The pilot's camera hangs right under the drone's light grey front cover. In low sun, light off the cover just above the lens washes out the picture. We want that patch dark, and paint would wear off under daily hosing.

The patch is a flat on the cover, about 52 mm high, 68 mm wide at its foot and 81 mm near its top, leaning 29° so that it faces slightly down. The cover is 2.5 mm thick ASA. Take the centre of the flat as datum. Nothing may stand more than 5 mm off it, and no screws may go through, because the electronics behind the cover must stay dry. The part carries no load but its own weight and a water jet. 30,000 a year.

A separate panel, black right through, can't wear pale. It is moulded in ASA because the cover is ASA too: like welds to like, so it needs neither screws nor adhesive, and both move alike in the heat.

The panel is 48 mm high. That takes most of the flat's height and leaves about 4 mm of it in all, clear of the rounded edges of the cover. Across the flat, a straight panel 44 mm wide would leave 12 mm light grey at each side at the foot and 18 mm near the top, and the whole patch should be dark. So this one widens from 64 mm at the foot to 76 mm at the top, and its sides follow the flat's, about 2 mm inside them. It is 3 mm thick with 4 mm corners. The back is plain, so the whole of it can be welded.

The front is recessed by 1.2 mm inside a narrow rim, leaving a 1.8 mm floor. The sides taper 5°, which lets the part leave the mould. That draws them in by only 0.26 mm, so the water jet still meets a nearly square edge. The weld must run right out to it, so that the jet can't get underneath.

The model, in FreeCAD:

```python
"""Glare shield. The dark panel above the pilot camera."""

import FreeCAD as App
import Part
from FreeCAD import Vector
from math import radians, sin, tan


def rounded_path(points, r, z, inset=0):
    """A closed outline at z, counterclockwise, its corners rounded by r, then moved in by inset."""
    corners, stops = [Vector(p[0], p[1], z) for p in points], []
    for k, here in enumerate(corners):
        back = (corners[k - 1] - here).normalize()
        on = (corners[(k + 1) % len(corners)] - here).normalize()
        half = back.getAngle(on) / 2
        inward = (back + on).normalize()
        centre = here + inward * (r / sin(half))
        radius = r - inset
        stops.append((
            centre + Vector(-back.y, back.x, 0) * radius,
            centre - inward * radius,
            centre + Vector(on.y, -on.x, 0) * radius,
        ))
    edges = []
    for k, stop in enumerate(stops):
        edges.append(Part.Arc(*stop).toShape())
        following = stops[(k + 1) % len(stops)][0]
        edges.append(Part.LineSegment(stop[2], following).toShape())
    return Part.Wire(edges)


def prism(points, r, z0, z1, draft):
    """The outline drawn at z0 and carried to z1, narrowing by the draft."""
    inset = (z1 - z0) * tan(radians(draft))
    return Part.makeLoft([rounded_path(points, r, z0), rounded_path(points, r, z1, inset)], True, True)


# y is up the flat, which widens toward its top; the panel's sides follow it
shield = prism([(-32, -24), (32, -24), (38, 24), (-38, 24)], 4, 0, 3, 5)
pocket = prism([(-29.5, -21), (29.5, -21), (34.5, 21), (-34.5, 21)], 2, 1.8, 4, -5)

result = shield.cut(pocket)
Part.show(result)
```
